Design the outer skin for the lower link of a left powered knee, which hides a 4 mm metal spar and takes knocks and rain but none of the knee's torque. Taking the knee axis and the spar's outer face as datum, with x toward the foot, y rearward and z outward, three ST2.9 × 13 screws rise through the spar at (54, -9), (92, -8) and (168, 1) and reach z = 7.5; the spar enters from the knee between y = -22 and 7, and a flat cover closes the underside at z = -4. A fixed drum of 42.5 mm radius stands at the knee from z = 3 upward and the link swings round it through 135°, water must drain near the foot end, and 2,000 are made a year.

Since the spar takes the torque, this can be a thin moulded shell: PC-ABS with a 1.8 mm wall, tough enough for knocks. It runs to 178 mm from the knee, just past the last screw.

The knee end is a hollow arc of 43.2 mm radius, which keeps at least 0.7 mm from the drum at every angle because it is centred on the axis. An opening in that arc lets the spar through with 0.9 mm or more at each side and 0.4 mm above. It is open at the lower rim and tapered 3.2°, so the mould forms it without a slide.

Three 5.8 mm bosses come down onto the spar, where the screws get 7.5 mm of thread. The roof is a shallow crown with a higher ridge at the neck.

A 14 × 2.6 mm slot in the rear side, 158 mm from the knee, drains the shell except for about 11 mm at its foot end. It faces sideways, so it needs the mould's only slide.

The part in CadQuery (millimetres):

```python
"""Left shank shell. Here z = 0 lies 9.5 mm inward of the spar's outer face; x and y start at the knee axis."""

import math
import cadquery as cq

WALL = 1.8
DRAFT = math.tan(math.radians(1))
SHUT_DRAFT = math.tan(math.radians(3.2))  # where steel shuts on steel
DRUM_R = 42.5
DRUM_GAP = 0.7  # between the drum and what swings round it
SHANK_PLAN = [(22, -31.5, 3), (178, -27.5, 8), (178, 30, 9), (102, 32.5, 16), (74, 12, 12), (22, 12, 3)]
SHANK_RIM = 5.5
SHANK_CROWN = [(-36, 20.4), (-14, 24), (18, 23.6), (38, 14.5)]  # y, z
NECK_TOP, NECK_END = 34, 88
NECK = [(-28.8, 20), (-19.5, NECK_TOP), (3, NECK_TOP), (10.6, 21.5)]  # y, z of the ridge
SCOOP_AT, SCOOP_R, SCOOP_LEAN = (103, -8), 29, 0.6
SHANK_SLOT_AT, SHANK_SLOT = (158, 11.5), (14, 2.6)
SHANK_SCREWS = [(54, -9), (92, -8), (168, 1)]
TAP_PILOT = 2.3
BOSS_D = 5.8
SPAR_T = 4
SHANK_SPAR_Z = 5.5
SHANK_SPAR_TOP = SHANK_SPAR_Z + SPAR_T


def oblong(x0, x1, y0, y1, r):
    return [(x0, y0, r), (x1, y0, r), (x1, y1, r), (x0, y1, r)]


def inset(corners, by):
    """The outline with its sides moved inward, all alike."""
    out = []
    for k, (x, y, r) in enumerate(corners):
        p = cq.Vector(x, y, 0)
        a = (p - cq.Vector(*corners[k - 1][:2], 0)).normalized()
        b = (cq.Vector(*corners[(k + 1) % len(corners)][:2], 0) - p).normalized()
        turn = a.cross(b).z
        p = p + (b - a) * (by / turn)
        out.append((p.x, p.y, max(r - math.copysign(by, turn), 0.5)))
    return out


def rim(corners, z=0):
    """The outline as a wire at height z."""
    arcs = []
    for k, (x, y, r) in enumerate(corners):
        p = cq.Vector(x, y, z)
        a = (cq.Vector(*corners[k - 1][:2], z) - p).normalized()
        b = (cq.Vector(*corners[(k + 1) % len(corners)][:2], z) - p).normalized()
        half = math.acos(a.dot(b)) / 2
        arcs.append((
            p + a * (r / math.tan(half)),
            p + (a + b).normalized() * (r / math.sin(half) - r),
            p + b * (r / math.tan(half)),
        ))
    edges = []
    for k, arc in enumerate(arcs):
        edges += [cq.Edge.makeLine(arcs[k - 1][2], arc[0]), cq.Edge.makeThreePointArc(*arc)]
    return cq.Wire.assembleEdges(edges)


def drafted(corners, *levels):
    """A solid through the outline at levels (z, inset)."""
    return cq.Solid.makeLoft([rim(inset(corners, by), z) for z, by in levels], True)


def tapered(corners, z0, z1, slope=DRAFT):
    """The outline at z0, narrowing toward z1."""
    return drafted(corners, *sorted([(z0, 0), (z1, abs(z1 - z0) * slope)]))


def post(at, d, z0, z1, slope=DRAFT / 2):
    """A boss or core pin, d across at z0, that widens toward z1."""
    return cq.Solid.makeCone(d / 2, d / 2 + (z1 - z0) * slope, z1 - z0, cq.Vector(*at, z0), cq.Vector(0, 0, 1))


def shank_skin(wall=0.0):
    foot = SHANK_RIM - bool(wall)

    crown_line = [(y, z - wall) for y, z in SHANK_CROWN]
    above = (
        cq.Sketch()
        .polygon(crown_line + [(SHANK_CROWN[-1][0], 60), (SHANK_CROWN[0][0], 60), crown_line[0]])
        .vertices(cq.selectors.BoxSelector((-30, 0, -1), (30, 40, 1)))
        .fillet(25 - wall)
    )
    paddle = cq.Workplane(
        obj=drafted(SHANK_PLAN, (foot, wall), (NECK_TOP, wall + 2 * DRAFT * (NECK_TOP - foot)))
    ).cut(cq.Workplane("YZ").placeSketch(above).extrude(200))
    if not wall:
        crown = [e for f in paddle.faces().vals() if f.normalAt().z > 0.5 for e in f.Edges()]
        outer = [e for e in crown if sum(e.isSame(other) for other in crown) == 1]
        paddle = paddle.newObject(outer).fillet(1.2)

    (y0, z0), (y1, top), (y2, _), (y3, z3) = NECK
    section = (
        cq.Sketch()
        .polygon([
            (y0 + wall, 12),
            (y3 - wall, 12),
            (y3 - wall, z3 - wall / 3),
            (y2 - wall / 2, top - wall),
            (y1 + wall / 2, top - wall),
            (y0 + wall, z0 - wall / 3),
            (y0 + wall, 12),
        ])
        .vertices(">Y")
        .fillet(3.5 - wall)
    )
    scoop_r = SCOOP_R + 1.2 * wall - SCOOP_LEAN * (SHANK_CROWN[1][1] - foot)
    ridge = (
        cq.Workplane("YZ")
        .workplane(offset=SHANK_PLAN[0][0] + 5)
        .placeSketch(section)
        .extrude(NECK_END - SHANK_PLAN[0][0] - 5)
        .cut(post(SCOOP_AT, 2 * scoop_r, foot, NECK_TOP + 1, SCOOP_LEAN))
    )

    drum = post((0, 0), 2 * (DRUM_R + DRUM_GAP + wall), foot - 1, NECK_TOP + 1, DRAFT)
    return paddle.union(ridge).cut(drum)


SLOT_PLANE = cq.Plane(origin=(SHANK_SLOT_AT[0], 27.6, SHANK_SLOT_AT[1]), xDir=(1, 0, 0), normal=(0, 1, 0))


def shank_openings():
    """The spar's way through the neck, and the drain slot near the end."""
    length, width = SHANK_SLOT
    return [
        tapered(oblong(30, 47.5, -23.4, 8.2, 0.8), SHANK_RIM - 1, SHANK_SPAR_TOP + 0.4, SHUT_DRAFT),
        tapered(oblong(-length / 2, length / 2, -width / 2, width / 2, 1.1), 4, 0).moved(cq.Location(SLOT_PLANE)),
    ]


def make_shank_shell_left():
    shell = shank_skin().cut(shank_skin(WALL))
    mid_skin = shank_skin(WALL / 2)
    for at in SHANK_SCREWS:
        boss = cq.Workplane(obj=post(at, BOSS_D, SHANK_SPAR_TOP, NECK_TOP)).intersect(mid_skin)
        pilot = post(at, TAP_PILOT + 0.15, SHANK_SPAR_TOP, 30 if at[0] < 60 else 22, -DRAFT / 2)
        shell = shell.union(boss).cut(pilot)
    for opening in shank_openings():
        shell = shell.cut(opening)
    return shell


result = make_shank_shell_left()
```
